- Pivot shaft between a robot's drive rod and the fork that holds it.
- Datum: the rod's mid-plane. The rod's eye is 64 mm wide, with a 40 mm H7 bore, and must grip the shaft.
- Fork cheeks stand from 36 to 72 mm on both sides. Their bores are 68 mm, but only 58 mm from 36 to 40 mm, where a lip backs the seal. Closed caps begin at 72 mm.
- Each cheek holds a taper roller bearing 40 x 68 x 19, from 49 to 68 mm out, and a seal whose lip needs a ground 50 mm track between eye and bearing.
- On the left, a loose sleeve from 32 to 49 mm gives that track.
- Load at the eye: 25 kN steady, 63 kN for moments, swinging to and fro.
- Fitting and removal must put no force on the fork.
- Two per robot, 800 a year.

The shaft is 138 mm long, which leaves 3 mm to each cap. At the peak of 63 kN each bearing takes 31.5 kN, about 26.5 mm from the eye's face. That gives 31,500 x 26.5 / 6,283 mm³ = 133 MPa of bending in the 40 mm section. Quenched and tempered 42CrMo4, ground, endures about 350 MPa under a load that keeps swinging. But this bending is greatest at the collar's corner at the eye, and a sharp corner, with a tool radius of 0.2 mm, would raise the stress there about 3.1 times, to some 410 MPa. So both corners beside the collar have a radius of 0.8 mm, which brings it to 2.3 x 133 = 306 MPa. The bearing's inner ring clears a radius of up to 1 mm. The right mouth of the eye is square, and would keep the collar from seating: the rod's designer is asked for a 1 mm chamfer there, like the one on the left.

The part in the eye is ground to r6, 40.034 to 40.050 mm, for a press fit, and is drawn at the middle, 40.042 mm. An H7 bore may be 0.025 mm over size, so it grips by at least 0.009 mm. A shaft 0.03 mm over 40 mm would be too little: the 0.005 mm left is less than the grinding tolerance of 0.016 mm. The left end stays at 40 mm, so it slides through the eye before the tight part enters.

On the right, a solid 50 mm collar from 32 to 49 mm does three jobs: it stops the shaft against the eye, backs the bearing's inner ring and is the seal's track. No second sleeve is needed.

Both ends are tapped M16. A stud there draws the shaft in or out while the puller stands on the eye, so the fork bears nothing. At the tightest, 0.050 mm, the eye presses with about 95 MPa on 7,800 mm², and at a friction of 0.12, oiled, that takes 89 kN to move. So the stud must be of class 12.9, which bears 150 kN. The puller's tube must be over 50 mm inside, to pass the collar, and under 58 mm outside, to pass the cheek's lip. The shaft is turned, then ground on all its fits.

CAD program (build123d, mm):

```python
"""Rod shaft. z = 0 is the rod's mid-plane, and z points to the right."""

import math
from collections import namedtuple
from types import SimpleNamespace as Sizes
from build123d import *

RIGHT = 1
LEAD_IN = 1
PITCH = {3: 0.5, 4: 0.7, 5: 0.8, 6: 1, 8: 1.25, 10: 1.5, 12: 1.75, 16: 2, 20: 2.5}
PRESS = 0.042  # the middle of r6 at 40 mm
COLLAR_ROOT = 0.8  # radius of both corners beside the collar; the bearing's inner ring clears up to 1
Ring = namedtuple("Ring", "name bore outer width grams")
ROD_PIVOT = Sizes(name="Rod", eye=32, inside=36, outside=72, sleeve=17, bearing=Ring("32008", 40, 68, 19, 270), shim=61, seal=Ring("", 50, 68, 8, 30), cap=110, circle=88, screws=8)
CAP_THICK = 8
END_COVER, END_COVER_STEP = 8, 5  # an end cover's depth, and how much wider its seat is than the shaft's bore


def corners_of(profile):
    """The half section of a round piece, from (diameter, z) corners; a third number chamfers that corner."""
    spots, points = [Vector(p[0] / 2, 0, p[1]) for p in profile], []
    for k, corner in enumerate(profile):
        beside = (spots[k - 1], spots[(k + 1) % len(spots)])
        points += [spots[k] + (other - spots[k]).normalized() * corner[2] for other in beside] if len(corner) > 2 else [spots[k]]
    return points


def section(profile):
    return Face(Wire.make_polygon(corners_of(profile)))


def spun(profile):
    return Solid.revolve(section(profile), 360, Axis.Z)


FLIP = Rot(180, 0, 0)


def up(z):
    return Pos(0, 0, z)


def facing(side, y=0, x=0, z=0):
    """A place whose z points along -y (side -1) or +y (side 1)."""
    return Pos(x, y, z) * Rot(-90 * side, 0, 0)


Seat = namedtuple("Seat", "place d deep cast fit lead_in", defaults=(False, True))  # a round face or bore; cast: the hole that is there before
Drilled = namedtuple("Drilled", "place d deep tap pitch thread flat sink ream", defaults=(0, 0, 0, False, 0, 0))


def tapped(places, size, thread):
    return [Drilled(p, round(size - PITCH[size] + 0.01, 1), thread + 3 * PITCH[size], size, PITCH[size], thread) for p in places]


def room_of(cut):
    """What a seat or a hole takes away."""
    if isinstance(cut, Seat):
        mouth = [(cut.d, -LEAD_IN), (cut.d + 2 * LEAD_IN, 0)] if cut.fit and cut.lead_in else [(cut.d, 0)]
        return spun([(0, -cut.deep), (cut.d, -cut.deep), *mouth, (0, 0)]).moved(cut.place)
    mouth = [(cut.d, 0)]
    if cut.tap:
        mouth = [(cut.d, -cut.thread), (cut.tap, -cut.thread), (cut.tap, 0.3)]
    if cut.ream:
        mouth = [(cut.ream, -cut.deep), (cut.ream, 0)]
    if cut.sink:
        mouth = [(cut.d, (cut.d - cut.sink) / 2), (cut.sink, 0)]
    point = 0 if cut.flat else cut.d / 2 / math.tan(math.radians(59))
    return spun([(0, -cut.deep - point), (cut.d, -cut.deep), *mouth, (0, mouth[-1][1])]).moved(cut.place)


def take(*solids):
    add(list(solids), mode=Mode.SUBTRACT)


def machine(cuts):
    if cuts:
        take(*map(room_of, cuts))


Turned = namedtuple("Turned", "profile holes ground", defaults=((), ()))


def bearing_end(pivot):
    return pivot.eye + pivot.sleeve + pivot.bearing.width


def cover_seat(bore, end):
    """The last corners of a hollow shaft's profile: the step that its end cover is pressed against."""
    return [(bore, end + END_COVER + 1), (bore + END_COVER_STEP, end + END_COVER + 1), (bore + END_COVER_STEP, end, LEAD_IN)]


def fork_shaft(pivot, bore=0, nose=0):
    """Drawn into the eye up to its collar, and out again, by a stud in its end or through its bore; the puller's tube stands on the eye, so the fork bears nothing.
    The collar is the right seal's track. This shaft is solid: bore and nose are for hollow ones, which cables run through."""
    d, end, collar, tip = pivot.bearing.bore, bearing_end(pivot) + 1, pivot.eye + pivot.sleeve, pivot.outside + CAP_THICK + 1
    last = [(nose, end), (nose, tip, LEAD_IN), (bore, tip, 2), *cover_seat(bore, -end)] if bore else [(0, end), (0, -end)]
    profile = [(d, -end, LEAD_IN), (d, -pivot.eye), (d + PRESS, 1 - pivot.eye), (d + PRESS, pivot.eye), (pivot.seal.bore, pivot.eye, 0.5), (pivot.seal.bore, collar, 0.8),
               (d, collar), (d, end, LEAD_IN), *last]
    aim = [Drilled(facing(RIGHT, pivot.seal.bore / 2 + 0.3, z=pivot.eye + 10), 6, 7)]  # in hollow shafts only: a bar in it turns the shaft to its place
    return Turned(profile, aim if bore else tapped([up(end), up(-end) * FLIP], 16, 22), [d, d + PRESS, pivot.seal.bore])


ROD_SHAFT = fork_shaft(ROD_PIVOT)
piece = ROD_SHAFT

with BuildPart() as part:
    revolve(section(piece.profile), Axis.Z)
    collar_ends = (ROD_PIVOT.eye, ROD_PIVOT.eye + ROD_PIVOT.sleeve)
    roots = [e for e in part.edges().filter_by(GeomType.CIRCLE)
             if e.radius < ROD_PIVOT.bearing.bore / 2 + 1 and any(abs((e @ 0.5).Z - z) < 1e-4 for z in collar_ends)]
    fillet(roots, COLLAR_ROOT)
    machine(piece.holes)

result = part.part
```
